This is the third reduction gear of a micro servo, turning freely on a fixed 0.6 mm steel post at up to 360 rpm in both directions. With its underside at zero, it stands on another gear's end and has a thrust face above it at 4.45 mm; a 9-tooth pinion (module 0.2, 20°, shift +0.6), reaching up to 1.5 mm, drives it at 3.33 to 1, and it drives a 23-tooth wheel (module 0.25, shift +0.06) between 1.5 and 4.3 mm at 2.875 to 1, both on one axis 4.0 mm away. The case leaves a radius of 3.4 mm, the last mesh carries 8.4 N when the servo stalls, low mass and cost matter, and the yearly need is 200,000 for use from -10 to 60 °C.

The ratios fix 30 teeth on the wheel and 8 on the pinion. Both are moulded in one shot of unfilled PEEK, so no joint has to carry the torque and the gear stays light.

The wheel is 6.44 mm over its tips, which clears the case, and 1.25 mm thick. Above it the pinion runs up to 4.3 mm, so it covers the driven wheel's whole 2.8 mm face and leaves 0.15 mm of end play.

The pinion is the weak place. Its profile is shifted out by half a module, which thickens the roots and leaves 0.45 mm of wall round the bore. At stall the root sees about 8.4 / (2.8 x 0.25 x 0.3) = 40 MPa. Moist PA6, the usual choice, yields near 45 MPa at room temperature but near 30 at 60 °C, so a hot stall would take its root a third over yield. That is why the gear is PEEK, which still yields above 70 MPa at 60 °C, 1.75 times the stress in the root. The mould is cut for PEEK's shrinkage, and at about 0.06 g a gear the dearer resin adds little cost.

The bore is 0.65 mm for free running. The gate sits in a shallow well in the underside, so its scar can't touch the gear below.

CAD program (CadQuery, mm):

```python
"""Gear C, moulded in unfilled PEEK: the pinion's roots see 40 MPa at stall, too much for PA6 at 60 °C."""

import math
import cadquery as cq

LEAD_IN = 0.15
DECK_TOP = 9.7
PRESSURE_ANGLE, BACKLASH, ROOT_ROUND = 20, 0.02, 0.38  # degrees, mm, modules
WHEEL_C = (0.2, 30, -0.06, 1.16, 1.07)
PINION_C = (0.25, 8, 0.5, 0.88, 1.4)
FACES = (0.6, 0.6, 1.25, 2.8)  # wheels A, B, C and the output's: 40 MPa at most in their roots when stalled at 6 V
RUNNING_FIT, END_PLAY, WHEEL_GAP = 0.05, 0.15, 0.25  # on the diameter; along the axis; from one wheel to the next above it
WHEEL_Z = [DECK_TOP + END_PLAY + sum(FACES[:k]) + k * WHEEL_GAP for k in range(4)]
GEAR_C_Z = (WHEEL_Z[2], WHEEL_Z[2] + FACES[2], WHEEL_Z[3] + FACES[3])
GATE_X, GATE_WELL_D, GATE_WELL_H = -1.9, 1.6, 0.25  # sinks the gate's scar in each wheel's underside
POST_D = 0.6


def polar(radius, degrees):
    return (radius * math.cos(math.radians(degrees)), radius * math.sin(math.radians(degrees)))


def gear_plan(z, gear):
    """Involute teeth with round roots, the first on +x."""
    module, teeth, shift, addendum, dedendum = gear
    pressure, step = math.radians(PRESSURE_ANGLE), 360 / teeth
    pitch = module * teeth / 2
    base, root, tip = pitch * math.cos(pressure), pitch + module * (shift - dedendum), pitch + module * (shift + addendum)
    thickness = module * (math.pi / 2 + 2 * shift * math.tan(pressure)) - BACKLASH / 2

    def half_angle(radius):
        roll = math.acos(min(base / radius, 1))
        return math.degrees(thickness / (2 * pitch) + math.tan(pressure) - pressure - math.tan(roll) + roll)

    foot = root + ROOT_ROUND * module
    radii = [foot + (tip - foot) * k / 5 for k in range(6)]
    plan = cq.Workplane("XY", origin=(0, 0, z)).moveTo(*polar(foot, -half_angle(foot)))
    for middle in (k * step for k in range(teeth)):
        rising = [polar(r, middle - half_angle(r)) for r in radii]
        falling = [polar(r, middle + half_angle(r)) for r in reversed(radii)]
        plan = (
            plan.spline(rising[1:], includeCurrent=True)
            .lineTo(*falling[0])
            .spline(falling[1:], includeCurrent=True)
            .threePointArc(polar(root, middle + step / 2), polar(foot, middle + step - half_angle(foot)))
        )
    return plan.close()


wheel = WHEEL_C
pinion = PINION_C
heights = GEAR_C_Z
shaft_d = POST_D

under, wheel_top, top = heights
gate_well = cq.Solid.makeCone(GATE_WELL_D / 2, GATE_WELL_D / 2 - GATE_WELL_H, GATE_WELL_H, pnt=cq.Vector(GATE_X, 0, 0))

gear = (
    gear_plan(0, wheel)
    .extrude(wheel_top - under)
    .union(gear_plan(wheel_top - under, pinion).extrude(top - wheel_top))
    .cut(cq.Workplane("XY").circle((shaft_d + RUNNING_FIT) / 2).extrude(top - under))
)
gear = gear.faces("<Z").edges(cq.selectors.NearestToPointSelector((0, 0, 0))).chamfer(LEAD_IN)
gear = gear.cut(cq.Workplane(obj=gate_well))

result = gear
```
